Needed: 3,000 a year of the floor for a 1U rack box whose drawer slides out at the front. It ties together two upright sides, 435.6 mm apart inside, and keeps them parallel when the open drawer is pushed sideways with 250 N. M3 screws come through the sides 7.8 above the box's underside, at depths 12, 44, 150 and 230 from the rack face. Spacer blocks on the sides start 11.7 up, and the drawer slides start 2 up. Under the drawer, a shelf 378 wide and screw heads within 184 of the centre line reach lower than 2 up; with the drawer home they extend back to depth 134. The rear is open, cables slide across its edge, and the box may be 280 deep.

The floor must be thin under the slides and absent under the shelf. I use 1.2 mm steel, which leaves 0.8 below the slides, and cut a notch 382 wide back to depth 140. That clears the shelf by 2 a side and the rearmost screw heads by 6. What remains is a strip along each side and a full-width plate at the rear, which ties the sides.

Low flanges, 11.4 high, stand inside the box's sides and stop 0.3 below the spacer blocks. They carry the M3 threads in collars drawn inward, 2.4 mm long with the sheet. The rear edge is folded back in a hem so that cables slide on a round edge.

Turret punching and a press brake suit the notch and the two simple bends without a die of its own. Powder coat protects the steel.

CAD program (CadQuery, mm):

```python
"""Base."""

import cadquery as cq

SIDES = (-1, 1)
RACK_H = 43.65
MID = RACK_H / 2  # half the rack panel's height; the screws are placed from it
SHELL_T, SHELL_R = 1.2, 1.2  # sheet thickness and inside bend radius
SHELL_COLLAR = 1.2
SHELL_W, SHELL_H = 438, 42
SHELL_FRONT, SHELL_REAR = 1, 250
NOTCH_W, NOTCH_Y = 409, 24
HEM_W, HEM_R, HEM_LEG = 400, 0.6, 6  # the rear edges, on which cables may slide
HEM_Y = SHELL_REAR - HEM_R - SHELL_T
BASE_W = SHELL_W - 2 * SHELL_T
BASE_NOTCH_W, BASE_NOTCH_Y = 382, 140  # clears the shelf and the screws under the drawer
BASE_FLANGE, BASE_SCREW_Y = 11.4, (150, 230)
EAR_SCREW_Y, EAR_SCREW_DZ = (12, 44), 14


def collar(thread, t, h):
    """Extruded collar, standing on the sheet; its tapped hole is cut afterwards."""
    return cq.Workplane("XY").circle((thread + t) / 2).extrude(h)


def hem():
    """Rear edge of a sheet that lies on z = 0, folded back over it."""
    mid = SHELL_T + HEM_R
    return (
        cq.Workplane("YZ")
        .moveTo(HEM_Y, 0)
        .threePointArc((HEM_Y + HEM_R + SHELL_T, mid), (HEM_Y, 2 * mid))
        .lineTo(HEM_Y - HEM_LEG, 2 * mid)
        .lineTo(HEM_Y - HEM_LEG, 2 * mid - SHELL_T)
        .lineTo(HEM_Y, 2 * mid - SHELL_T)
        .threePointArc((HEM_Y + HEM_R, mid), (HEM_Y, SHELL_T))
        .close()
        .extrude(HEM_W / 2, both=True)
    )


# bent sheet: a block with rounded lower edges, less its inside
inside = (
    cq.Workplane("XY", origin=(0, SHELL_FRONT, SHELL_T))
    .box(BASE_W - 2 * SHELL_T, HEM_Y - SHELL_FRONT, BASE_FLANGE, centered=(True, False, False))
    .edges("|Y and <Z")
    .fillet(SHELL_R)
)
base = (
    cq.Workplane("XY", origin=(0, SHELL_FRONT, 0))
    .box(BASE_W, HEM_Y - SHELL_FRONT, BASE_FLANGE, centered=(True, False, False))
    .edges("|Y and <Z")
    .fillet(SHELL_R + SHELL_T)
    .cut(inside)
    .union(hem())
    .cut(cq.Workplane("XY").box(NOTCH_W, 2 * NOTCH_Y, SHELL_H))
    .cut(cq.Workplane("XY").box(BASE_NOTCH_W, 2 * BASE_NOTCH_Y, SHELL_H))
)

# screws through the flanges
screws = [(y, MID - EAR_SCREW_DZ) for y in EAR_SCREW_Y + BASE_SCREW_Y]
for s in SIDES:
    for y, z in screws:
        base = base.union(
            collar(3, SHELL_T, SHELL_COLLAR)
            .rotate((0, 0, 0), (0, 1, 0), -90 * s)
            .translate((s * (BASE_W / 2 - SHELL_T), y, z))
        )
base = base.cut(
    cq.Workplane("YZ").pushPoints(screws).circle(3 / 2).extrude(BASE_W, both=True)
)

result = base
```
